A clamp reaches round the edge of a glass pane. Behind the glass a link is pulled back by a cylinder; in front, a jaw plate presses on the pane. This piece joins the two past the edge. Its centreline is the datum, and positive is toward the pane.

- Link's front face to jaw plate's back: 50 mm.
- Link: M8 threads at ±25, at mid-height, 12.7 mm deep.
- Jaw plate: M6 clearance holes at -42, -8, 16 and 40, each 45 mm above and below mid-height.
- The pane's edge is at +65. Keep 5 mm from it.
- Height available: 92 mm below the middle, 68 mm above.
- 480 N acts at +130 on link and plate, forcing them apart.
- The outer end offers M8 threads for stops, at heights -26, 0 and 26, and 12 and 36 mm from the link.
- 30 a year, in wet grit.

The force acts 130 mm to the side, so this piece mostly resists bending. A solid block does that simply. I mill it from 6061-T6, which keeps the moving jaw light, and powder-coat it.

It is 110 mm wide, 126 mm high and 50 mm deep. That leaves 10 mm to the pane's edge and 5 mm under the height limit. Width matters at the two M8 screws. The joint tips about its outer edge, 185 mm from the force. The nearer screw to the glass then carries 480 x 185/(80 + 30²/80) = about 1 kN, well below an M8's preload.

The M8 heads sit in counterbores 22 mm deep, below the face where the jaw plate lies. Screws 40 mm long then reach 12 mm into the link. Eight M6 threads, 14 mm deep, take the plate, and six M8 threads in the outer end take the stops.

The model, in OpenSCAD:

```openscad
// Jaw block.
//
// x runs toward the pane and y is the height, both from the middle; z, UP in the code, runs from the link's front face to the jaw plate.

$fn = 96;
eps = 0.01;

CLEAR = [[3, 3.4], [4, 4.5], [5, 5.5], [6, 6.6], [8, 9], [10, 11], [12, 13.5], [16, 17.5]];  // ISO 273 medium
PITCH = [[3, 0.5], [4, 0.7], [5, 0.8], [6, 1], [8, 1.25], [10, 1.5], [12, 1.75], [16, 2], [20, 2.5], [24, 3]];
COUNTERBORE = [[4, 8], [5, 10], [6, 11], [8, 15], [10, 18]];
JAW_HEIGHT = 126;
JAW_BLOCK_WIDTH = 110;
JAW_BLOCK_DEPTH = 50;
JAW_BLOCK_SEAT = 22;
JAW_HOLES = [for (x = [-42, -8, 16, 40], y = [-45, 45]) [x, y]];
JAW_END_HOLES = [for (y = [-26, 0, 26], z = [12, 36]) [y, z]];
JAW_YOKE_HOLES = [[-25, 0], [25, 0]];
// Rotations that turn z to the way a face looks.
LEFT = [0, -90, 0];
UP = [0, 0, 0];

function level(spots, z) = [for (s = spots) [s[0], s[1], z]];

// Places whose z points along way.
module aimed(points, way) {
    for (p = points)
        translate(p) rotate(way) children();
}

// Holes into the face that looks along way.
module holes(points, way, d, depth) {
    aimed(points, way)
        translate([0, 0, -depth]) cylinder(d = d, h = depth + eps);
}

// Blind threads; the tap drill goes three pitches deeper.
module tapped(points, way, m, depth) {
    pitch = lookup(m, PITCH);
    holes(points, way, m, depth);
    holes(points, way, round((m - pitch + 0.01) * 10) / 10, depth + 3 * pitch);
}

module counterbored(points, way, m, depth, seat) {
    holes(points, way, lookup(m, CLEAR), depth);
    holes(points, way, lookup(m, COUNTERBORE), seat);
}

module oblong(width, height, radius) {
    offset(r = radius)
        square([width - 2 * radius, height - 2 * radius], center = true);
}

difference() {
    linear_extrude(JAW_BLOCK_DEPTH) oblong(JAW_BLOCK_WIDTH, JAW_HEIGHT, 4);
    tapped(level(JAW_HOLES, JAW_BLOCK_DEPTH), UP, 6, 14);
    counterbored(level(JAW_YOKE_HOLES, JAW_BLOCK_DEPTH), UP, 8, JAW_BLOCK_DEPTH + eps, JAW_BLOCK_SEAT);
    tapped([for (h = JAW_END_HOLES) [-JAW_BLOCK_WIDTH / 2, h[0], h[1]]], LEFT, 8, 10);  // for edge stops
}
```
